This axle carries the roller by which a cam swings a gripper arm.
- Roller: 12 mm wide, on a PTFE-lined bush of 8 mm bore.
- It runs between two aluminium lugs 12.6 mm apart. One has a 10 H6 hole, the other a 7 H6 hole, in line.
- From the middle between the lugs, the lug with the small hole ends in a flat face at 11.6 mm; the other ends at about 13 mm.
- The axle must not turn or creep in the lugs, and it goes in from one side while the roller is held in place.
- 500 N across the roller, a million times, up to 50 °C.
- A 7 mm DIN 471 circlip may be used. Keep within 20 mm of the middle on either side.
- 1,500 a year.

Two hole sizes and one direction of entry suggest a stepped axle. The head is 10.03 mm, the journal 7.97 mm and the tip 7.015 mm. Journal and tip pass the large hole freely, so both press fits start only near the end of the stroke, and neither drags along the running surface. Each step has a lead-in.

The bush needs a hard journal, so the axle is 42CrMo4, turned, hardened to about 50 HRC and ground on all three diameters.

Taken as a beam on the lugs' inner faces, 500 N × 12.6 / 4 = 1.6 Nm, which is 32 MPa in the journal.

The tip's fit is the lighter one, and aluminium grows away from it when warm. The tip therefore runs on to 15 mm, with a groove for the circlip just outside the lug's face. The head ends at 12 mm, inside its lug. Its fit has to stop the axle turning, as the circlip only keeps it from sliding out. A head of 10.02 mm h5 is 0.003 mm tight at its loosest and loses about as much at 50 °C, which leaves nothing. The head is therefore ground to 10.03 mm h5: at least 0.013 mm tight when cold, and 0.010 mm at 50 °C. Its grip against turning must still be tested warm.

CAD program (OpenSCAD, mm):

```openscad
// Cam axle.

$fn = 96;

LUG_GAP = 12.6;
PLAY = 0.03;
EDGE = 0.5;
LEAD = 1;
BORE_EDGE = 0.3;
AXLE_HEAD_D = 10;
AXLE_HEAD_X = 12;
AXLE_D = 8;
AXLE_TIP_D = 7;
AXLE_TIP_X = 15;
HEAD_TIGHT = 0.03;  // this fit keeps the axle from turning, also in warm lugs
TIP_TIGHT = 0.015;
AXLE_CLIP_X = 11.8;
AXLE_CLIP_GROOVE = 6.7;
AXLE_CLIP_T = 0.8;
CLIP_PLAY = 0.1;

// A round piece from its corners, each a diameter and a height.
module turned(corners) {
    rotate_extrude()
        polygon([for (c = corners) [c[0] / 2, c[1]]]);
}

module ring(outer, inner, length) {
    turned([[inner, 0], [outer, 0], [outer, length], [inner, length]]);
}

tip = AXLE_TIP_D + TIP_TIGHT;
journal = AXLE_D - PLAY;
head = AXLE_HEAD_D + HEAD_TIGHT;
shoulder = LUG_GAP / 2;
neck = -LUG_GAP / 2;

// Tip, journal and head, each with a lead-in.
axle_outline = [
    [AXLE_TIP_D - EDGE, AXLE_TIP_X],
    [tip, AXLE_TIP_X - LEAD],
    [tip, shoulder],
    [AXLE_D - BORE_EDGE, shoulder],
    [journal, shoulder - EDGE],
    [journal, neck],
    [AXLE_HEAD_D - EDGE, neck],
    [head, neck - LEAD],
    [head, -AXLE_HEAD_X + EDGE],
    [head - 2 * EDGE, -AXLE_HEAD_X]
];

difference() {
    turned(concat([[0, AXLE_TIP_X]], axle_outline, [[0, -AXLE_HEAD_X]]));
    translate([0, 0, AXLE_CLIP_X])
        ring(AXLE_HEAD_D, AXLE_CLIP_GROOVE, AXLE_CLIP_T + CLIP_PLAY);
}
```
